Inside a pressed joint for 16 x 2.2 mm plastic pipe, this tube backs up the pipe's wall, seals against its 11.6 mm bore and passes hot drinking water (10 bar at 70 °C, tested at 15 bar) through as wide a bore as possible. From the floor of a pocket in the bronze body, 12.8 mm across and 1.1 mm deep, a socket runs inward with H7 seats of 11.0 mm (1.2 to 3.0 mm deep) and 10.6 mm (4.2 to 6.0 mm deep), each behind a 1.2 mm lead-in that starts 0.4 mm wider; outward, a bronze lip with an 11.8 mm opening, rolled in once the tube is seated, covers the pocket, the pipe's end stands at 2.0 mm, the pipe is squeezed hardest from 6.2 to 10.0 mm, and the fitting's mouth is at 17.6 mm, or 14.2 mm once pressed. The tube takes 300 N of pull and the pipe's bending, must let an unpressed joint leak even on tight pipe, and is needed 1,000,000 times a year.

Hot water and a thin wall point to PPSU, injection moulded. Three ribs of 11.2 mm stand at 6.2, 8.0 and 9.8 mm, where the squeeze is hardest. Their steep flanks face the collar, against the pipe's way out. Between them the tube is 10.7 mm, which leaves about 1 mm of wall round a bore of 8.5 mm, widened by draft.

Up to 4.6 mm the outside stays at 11.2 mm. Cold, that section yields at 92 mm³ x 70 MPa = 6.4 Nm; at 10.7 mm it would be 5.1 Nm. In 70 °C water PPSU yields at about 55 MPa, which leaves 5.1 Nm and 4.0 Nm.

The root has two lands, each 0.1 mm larger than its seat and held to +0.06/-0.04 mm, so the smallest is still tight. It is moulded without a seam. A 12.7 mm collar under the lip takes the pull.

Two flats, 0.05 mm deep, run along the ribs as the leak path, and the mould's seams are sunk in them. The gate sits on a flat of the collar, 0.6 mm clear of the pocket's wall.

CAD program (FreeCAD, mm):

```python
"""Support sleeve."""

import FreeCAD as App
import Part
from FreeCAD import Vector
from math import radians, tan

PIPE_BORE = 11.6
PLAY, END_PLAY, DRAFT, MOULD_R = 0.1, 0.3, tan(radians(0.5)), 0.4
POCKET_D, POCKET_L = 12.8, 1.1  # takes the sleeve's collar
SEATS, SEAT_D, SEAT_STEP, SEAT_L, SEAT_LEAD = 2, 11.0, 0.4, 3.0, 1.2  # the stepped socket, bored to H7
SLEEVE_L, TIP_D, TIP_BORE = 16.6, 11.0, 10.0
SLEEVE_D, SLEEVE_BORE, TIP_L, TIP_LEAD = 10.7, 8.5, 2.5, 1.2
RIB_D = PIPE_BORE - 0.4  # goes freely into 16 x 2.2 pipe that is in the middle of its tolerance
RIBS, RIB_AT, RIB_PITCH, RIB_W, RIB_FLANK = 3, 6.2, 1.8, 0.4, 0.2  # where the pipe is squeezed hardest
BASE_L = 4.6  # the wall is full until just before the ribs, against the pipe's bending
LEAK_DEPTH = 0.05  # two flats, on which even a tight pipe leaks until it is pressed
TIGHT, SEAL_L = 0.1, 1.0  # a land seals on each seat, and the water presses it tighter
STOP_D = POCKET_D - PLAY  # the collar
GATE_ROOM = 0.6  # between a flat on the collar and the pocket's wall, for a gate vestige up to 0.5 proud
GATE_FLAT = POCKET_D / 2 - GATE_ROOM
SOCKET_L = SEATS * SEAT_L
ROOT_L = SOCKET_L - END_PLAY


def make_profile(points):
    """A face in the XZ plane through the given (x, z) points."""
    return Part.Face(Part.makePolygon([Vector(x, 0, z) for x, z in [*points, points[0]]]))


def make_sleeve_bore():
    """The sleeve's bore: drafted both ways from the end of the base, and flared at the tip."""
    wall = [(SLEEVE_BORE / 2 + abs(z - BASE_L) * DRAFT, z) for z in (-ROOT_L, BASE_L, SLEEVE_L - TIP_LEAD)]
    profile = make_profile([(0, -ROOT_L), *wall, (TIP_BORE / 2, SLEEVE_L), (0, SLEEVE_L)])
    return profile.revolve(Vector(0, 0, 0), Vector(0, 0, 1), 360)


r, seat, rib, tip_at = SLEEVE_D / 2, (SEAT_D + TIGHT) / 2, RIB_D / 2, SLEEVE_L - TIP_L
lands = [(seat - k * SEAT_STEP / 2, -k * SEAT_L - SEAT_LEAD - z) for k in reversed(range(SEATS)) for z in (SEAL_L, 0)]
root = [(seat - SEAT_STEP, -ROOT_L), *lands, ((SEAT_D + SEAT_STEP - PLAY) / 2, 0)]
collar = [(STOP_D / 2 - 0.05, 0), (STOP_D / 2, POCKET_L), (rib, POCKET_L)]
base = [(rib, BASE_L), (r, BASE_L + 2 * RIB_FLANK)]
# Ribs, steep on the side that holds the pipe, with round roots
ribs = [
    (x, RIB_AT + k * RIB_PITCH + z)
    for k in range(RIBS)
    for x, z in ((r, -RIB_FLANK), (rib, 0), (rib, RIB_W), (r, RIB_W + 2 * RIB_FLANK))
]
tip = [(r, tip_at - RIB_FLANK), (rib, tip_at), (rib, SLEEVE_L - TIP_LEAD), (TIP_D / 2, SLEEVE_L)]
side = make_profile([(0, -ROOT_L), *root, *collar, *base, *ribs, *tip, (0, SLEEVE_L)])
sleeve = side.revolve(Vector(0, 0, 0), Vector(0, 0, 1), 360)

corners = [Vector(x, 0, z) for x, z in [collar[-1]] + [p for p in base + ribs + tip if p[0] == r]]
round_edges = [
    edge
    for edge in sleeve.Edges
    if len(edge.Vertexes) == 1 and any(edge.Vertexes[0].Point.isEqual(p, 1e-5) for p in corners)
]
sleeve = sleeve.makeFillet(MOULD_R, round_edges)

# Leak flats along base, ribs and tip, with the mould's seams sunk in them
flat_at = rib - LEAK_DEPTH + 0.5
leak_flats = [
    Part.makeBox(RIB_D, 1, SLEEVE_L, Vector(-RIB_D / 2, y - 0.5, POCKET_L + 2 * MOULD_R))
    for y in (flat_at, -flat_at)
]

# Drafted flat on the collar, in which the gate is sunk
gate_h = POCKET_L + MOULD_R
gate_flat = make_profile([
    (GATE_FLAT, 0),
    (GATE_FLAT + 1, 0),
    (GATE_FLAT + 1, gate_h),
    (GATE_FLAT + gate_h * tan(radians(1)), gate_h),
]).extrude(Vector(0, STOP_D, 0))
gate_flat.translate(Vector(0, -STOP_D / 2, 0))

for cutter in (*leak_flats, gate_flat, make_sleeve_bore()):
    sleeve = sleeve.cut(cutter)

result = sleeve.removeSplitter()
Part.show(result)
```
